- Turns the worm shaft of a small rotary table by hand, both for quick indexing and for slow feeding through a cut.
- 1,000 a year.
- Datum: the outer face of an 18 mm collar on the shaft, against which the wheel sits.
- Shaft: 7.96 mm across, standing 18 mm out of the collar. For the first 9 mm it has two opposite flats, 3.2 mm from its axis.
- A crank handle goes into the outer face: grip 8.5 mm across and 20.5 mm long, M6 stud 8 mm long.
- Torque while feeding: about 0.42 N m, an estimate still to be tested. The push on the handle should stay near 35 N.
- The milling machine's table lies 27 mm below the shaft's axis, and fingers must pass between.
- Hands and wheel are oily.

Feeding sets the handle's radius: 0.42 N m / 0.012 m = 35 N, so the handle stands 12 mm off the axis. The wheel is 35 mm across, which leaves over 2 mm of metal outside the M6 thread. It is 8 mm thick, the length of the handle's stud.

With the rotary table's base straight on the machine's table, only 9.5 mm would be left under the wheel. A finger is up to about 20 mm thick, so some 10 mm would be lacking, and a finger under the handle could be pinched. A smaller wheel is no cure, for the handle's grip itself would pass 10.75 mm above the machine's table. The base's designer is therefore asked for a plate 16 mm thick under the base, which ends with the base and stays clear of the wheel, and for bolts 16 mm longer. That leaves 27 + 16 - 17.5 = 25.5 mm under the wheel, still to be tested with fingers. The wheel is not to be made before the plate is settled, for without it fingers do not pass.

For fine moves the fingers turn the rim itself, so it has a diamond knurl 0.25 mm deep that grips when oily.

The shaft's flats end 9 mm from the collar. A hub 17 mm across and 10.5 mm long therefore carries the M4 set screw, 5 mm from the collar. In the hub a 5 mm long screw reaches the flat and stays just under the surface; through the full rim it would have to be about 14 mm long.

All of it is turned from one bar of free-cutting steel, then drilled, tapped and blackened.

CAD program (build123d, mm):

```python
"""Handwheel."""

from math import cos, dist, pi, radians, sin, tan
from build123d import *

EDGE = 0.5
KNURL_PITCH, KNURL_ANGLE, KNURL_DEEP, KNURL_FLANK, KNURL_LAND = 1.2, 30, 0.25, 45, 0.05  # diamond knurl, DIN 82 RGE
SHAFT_D = 8
HUB_D = 17
HUB_L = 10.5
HANDWHEEL_D = 35
HANDWHEEL_T = 8
HANDLE_R = 12
HANDLE_ANGLE = 142
STUD_D = 6
GRUB_D = 4
HUB_GRUB = 5
ON = (Align.CENTER, Align.CENTER, Align.MIN)


def polar(r, angle):
    return r * cos(radians(angle)), r * sin(radians(angle))


def radial(r, angle, z):
    """The plane that faces outward at that place on a cylinder about z."""
    return Plane((*polar(r, angle), z), x_dir=polar(1, angle + 90), z_dir=polar(1, angle))


HUB_SEAT = radial(HUB_D / 2, 90, HUB_GRUB)


def profile(*corners):
    """A turned outline from corners (r, z) or (r, z, chamfer)."""
    points = []
    for k, (r, z, *size) in enumerate(corners):
        for other in (corners[k - 1], corners[k + 1]) if size else ():
            share = size[0] / dist((r, z), other[:2])
            points.append((r + (other[0] - r) * share, z + (other[1] - z) * share))
        if not size:
            points.append((r, z))
    return points


HANDWHEEL = profile((0, 0), (HUB_D / 2, 0, 0.8), (HUB_D / 2, HUB_L), (HANDWHEEL_D / 2, HUB_L, 0.8),
                    (HANDWHEEL_D / 2, HUB_L + HANDWHEEL_T, 0.8), (0, HUB_L + HANDWHEEL_T))


def turned(outline, bore=0):
    """The outline revolved about z; a bore goes through and is chamfered at both mouths."""
    low, top = outline[0][1], outline[-1][1]
    if bore:
        outline = outline[1:-1] + [(bore / 2 + 0.4, top), (bore / 2, top - 0.4), (bore / 2, low + 0.4), (bore / 2 + 0.4, low)]
    with BuildPart() as blank:
        with BuildSketch(Plane.XZ):
            Polygon(*outline, align=None)
        revolve(axis=Axis.Z)
    return blank.part


def knurled(blank, d, low, top):
    """The blank with a diamond knurl on its rim, between those heights."""
    count, root = round(pi * d * cos(radians(KNURL_ANGLE)) / KNURL_PITCH), d / 2 - KNURL_DEEP
    half = pi * root / count
    rows = round((top - low) * tan(radians(KNURL_ANGLE)) / half)
    step = (top - low) / rows
    with BuildPart() as point:
        with BuildSketch(radial(root - KNURL_LAND, 0, low)):
            Polygon((half - KNURL_LAND, 0), (0, step - KNURL_LAND), (KNURL_LAND - half, 0), (0, KNURL_LAND - step))
        extrude(amount=KNURL_DEEP + KNURL_LAND, taper=KNURL_FLANK)
    with BuildPart() as piece:
        add(blank)
        add(turned([(root, low), (d, low), (d, top), (root, top)]), mode=Mode.SUBTRACT)
        with Locations(*[Pos(Z=row * step) * Rot(Z=360 * (k + row / 2) / count) for row in range(1, rows) for k in range(count)]):
            add(point.part)
    return piece.part


with BuildPart() as wheel:
    add(turned(HANDWHEEL, SHAFT_D))
    with Locations(HUB_SEAT):
        Hole(GRUB_D / 2, HUB_D / 2)
    with Locations((*polar(HANDLE_R, HANDLE_ANGLE), HUB_L)):
        Cylinder(STUD_D / 2, HANDWHEEL_T, align=ON, mode=Mode.SUBTRACT)

result = knurled(wheel.part, HANDWHEEL_D, HUB_L + EDGE, HUB_L + HANDWHEEL_T - EDGE)
```
